The base of a 67 kg robot is built from two steel plates, each 4 mm thick, held apart at four points that form a rectangle of 176 x 256 mm. This part is the spacer, 800 a year.
- The plates' inner faces are 88 mm apart, and the upper plate must lie flat on all four spacers.
- From below, an M8 x 16 button-head screw comes through the lower plate.
- On top, an M8 stud is set 14 mm deep. It passes through the upper plate and carries a tower.
- Someone may lean on the tower with 50 N, sideways, 1.3 m above the floor. The lower plate's top is 104 mm up.
- Wheel springs push the upper plate up with 200 N in all.
- Indoor air, assembly by hand.

First the load: 50 N × 1.2 m = 60 N m, shared by two pairs 176 mm apart, is 170 N a post. The springs add 50 N. Round the threads a 20 mm bar still has 264 mm², so even with some bending the stress stays below 3 MPa. Strength doesn't set the diameter. 20 mm leaves a 6 mm wall round an M8 thread and a broad foot for the plates.

What counts is equal length, or the upper plate rocks. So I saw the posts from drawn 6061-T6 bar and face both ends in the lathe, to 88 mm.

Both ends have the same M8 thread, 16 mm deep in a hole drilled to 21, so a post can't be fitted upside down. The screw reaches 12 mm into it and the stud 14. Chamfers of 0.5 mm take off the burr.

The part in build123d (millimetres):

```python
"""Base post. It stands on z = 0, the lower plate's top, which is 104 above the floor."""

import math
from build123d import *

CASTOR_H = 100
CHASSIS_T = 4
CHASSIS_Z = CASTOR_H + CHASSIS_T
DECK_T = 4
DECK_Z = 196
POST_D = 20
Z = Vector(0, 0, 1)
UP = (Align.CENTER, Align.CENTER, Align.MIN)


def tan(angle):
    return math.tan(math.radians(angle))


def at(point, up=Z, x=None):
    return Location(Plane(Vector(point), x_dir=x, z_dir=up))


def turned(points):
    """The solid that an outline of (radius, z) sweeps about z."""
    with BuildPart() as part:
        with BuildSketch(Plane.XZ):
            Polygon(*points, align=None)
        revolve(axis=Axis.Z)
    return part.part


BASE_POST_L = DECK_Z - DECK_T - CHASSIS_Z
TAP_DEEP, DRILL_DEEP, CHAMFER = 16, 21, 0.5


def tapped_end(d, core, place):
    """A tapped hole into the end face at the place, with its drilled run-out."""
    add(turned([(0, 0), (d / 2 + CHAMFER, 0), (d / 2, -CHAMFER), (d / 2, -TAP_DEEP), (core / 2, -TAP_DEEP), (core / 2, -DRILL_DEEP), (0, -DRILL_DEEP - core / 2 / tan(59))]).moved(place), mode=Mode.SUBTRACT)


with BuildPart() as post:
    Cylinder(POST_D / 2, BASE_POST_L, align=UP)
    chamfer(post.edges().filter_by(GeomType.CIRCLE), CHAMFER)
    for place in (at((0, 0, BASE_POST_L)), at((0, 0, 0), -Z)):
        tapped_end(8, 6.8, place)

result = post.part
```
